Every load and battery return of a 200 A telecom power shelf ends on this earthed bar. Datum: x middle, y back from the front, z up from the underside; mm.
- It stands on four insulators: M5 at x -146, -66, 0 and 76, z 132, faces at y 122.
- The riser to the rectifiers lies on its front face at x -44 to -16, with M6 screws from the front at (x,z) (-35,149) and (-25,135).
- Load returns: at least twelve steel cage clamps, 12.4 wide and 11 high. Each slides down over a tongue, through a window 8.4 wide, and squeezes the wire against the tongue's rear face.
- A clip-on strip, 0.8 thick with 3.7 legs, grips a 2 mm edge and keeps the clamps on. It must not stand proud of the wire's face.
- Two 50 mm² battery lugs, M6, bolted from above; an earth link, M6, at (93,135).
- A shield lies below, top z 113.
- 3,000 a year.

Clamps 12.4 wide set a pitch of 13, so the bar carries 18 upright fingers, nine on each side of the riser. Each is 7.4 wide for the 8.4 window. Above the spine they stand 15, which holds the 11 mm clamp and the strip's 3.7 legs.

The copper is 3 thick, but the strip grips 2. One milling pass takes 1 mm off the back of all the tips, and the 0.8 strip then lies below the wire's face.

The spine is 26 high: 78 mm², or 2.6 A/mm² if all 200 A goes one way. Battery lugs need a level seat, so a 52 wide ledge folds back from the lower edge at z 124, between two relief slots. The spine above the slots keeps 58 mm², which is 3.4 A/mm².

M6 nuts press into 8.7 holes, so no one has to hold a nut behind the bar. It is laser-cut, folded, milled and tinned.

The part in CadQuery (millimetres):

```python
"""Return bar."""

import cadquery as cq

SIDES = (-1, 1)
BAR_T = 3
BAR_W = 28
CLEAR = {3: 3.4, 4: 4.5, 5: 5.5, 6: 6.6, 8: 9}
CLINCH_D = {4: 5.4, 6: 8.7}
CARRIER_T = 2
WALL = 218
CARRIER_Y = 99
FINGER_W = 7.4
SHIELD_T = 1
SPACER_XS, SPACER_Z, SPACER_L = (-146, -66, 0, 76), 132, 20
RETURN_Y = CARRIER_Y + CARRIER_T + SHIELD_T + SPACER_L
RETURN_Z, RETURN_ROOT, RETURN_TOP = 122, 148, 163
LEDGE_X, LEDGE_Y, LEDGE_TOP, LUG_PITCH = 38, 146, 124, 26  # takes the lugs of two 50 mm2 battery returns, bolted from above
CAGE_PITCH = 13
CENTRE_X = -30
TIP_T, KEEPER_LEG = 2, 3.7  # the fingers' tips are thinned, so that the keeper lies below the wire's face
FINGER_XS = {s: [CENTRE_X + s * (21.5 + CAGE_PITCH * i) for i in range(9)] for s in SIDES}

RETURN_SCREWS = [(x, SPACER_Z) for x in SPACER_XS]
CENTRE_SCREWS = [(CENTRE_X + dx, z) for dx, z in ((-5, 149), (5, 135))]
LEDGE_BOLTS = [(LEDGE_X + s * LUG_PITCH / 2, LEDGE_Y) for s in SIDES]
END_BOLT = (93, 135)

fingers = FINGER_XS[-1] + FINGER_XS[1]
root = LEDGE_TOP + 1.5 * BAR_T
low = (True, False)

# flat bar with its fingers, and the gap for the ledge
bar = (
    cq.Workplane("XZ", origin=(0, RETURN_Y, 0))
    .moveTo(CENTRE_X, RETURN_Z)
    .rect(max(fingers) - min(fingers) + CAGE_PITCH, RETURN_ROOT - RETURN_Z, centered=low)
    .extrude(-BAR_T)
    .moveTo(CENTRE_X, RETURN_Z)
    .rect(BAR_W - 2, 36, centered=low)
    .extrude(-BAR_T)
    .pushPoints([(x, RETURN_Z) for x in fingers])
    .rect(FINGER_W, RETURN_TOP - RETURN_Z, centered=low)
    .extrude(-BAR_T)
    .moveTo(LEDGE_X, RETURN_Z)
    .rect(2 * (LUG_PITCH + BAR_T), root - RETURN_Z, centered=low)
    .cutBlind(-BAR_T)
)

# folded ledge, with an inside radius of BAR_T
bend_y, bend_z = RETURN_Y + 2 * BAR_T, LEDGE_TOP + BAR_T
ledge = (
    cq.Workplane("YZ", origin=(LEDGE_X - LUG_PITCH, 0, 0))
    .moveTo(RETURN_Y, root)
    .lineTo(RETURN_Y, bend_z)
    .tangentArcPoint((bend_y, LEDGE_TOP - BAR_T), relative=False)
    .lineTo(LEDGE_Y + 11, LEDGE_TOP - BAR_T)
    .lineTo(LEDGE_Y + 11, LEDGE_TOP)
    .lineTo(bend_y, LEDGE_TOP)
    .tangentArcPoint((RETURN_Y + BAR_T, bend_z), relative=False)
    .lineTo(RETURN_Y + BAR_T, root)
    .close()
    .extrude(2 * LUG_PITCH)
)

# thinned finger tips
tips = (
    cq.Workplane("XY")
    .box(2 * WALL, BAR_T - TIP_T, KEEPER_LEG, centered=(True, False, False))
    .translate((0, RETURN_Y + TIP_T, RETURN_TOP - KEEPER_LEG))
)

bar = (
    bar.union(ledge)
    .cut(tips)
    .pushPoints(RETURN_SCREWS)
    .circle(CLEAR[5] / 2)
    .cutBlind(-BAR_T)
    .pushPoints(CENTRE_SCREWS + [END_BOLT])
    .circle(CLINCH_D[6] / 2)
    .cutBlind(-BAR_T)
)

ledge_holes = (
    cq.Workplane("XY", origin=(0, 0, LEDGE_TOP))
    .pushPoints(LEDGE_BOLTS)
    .circle(CLINCH_D[6] / 2)
    .extrude(-BAR_T)
)

result = bar.cut(ledge_holes)
```
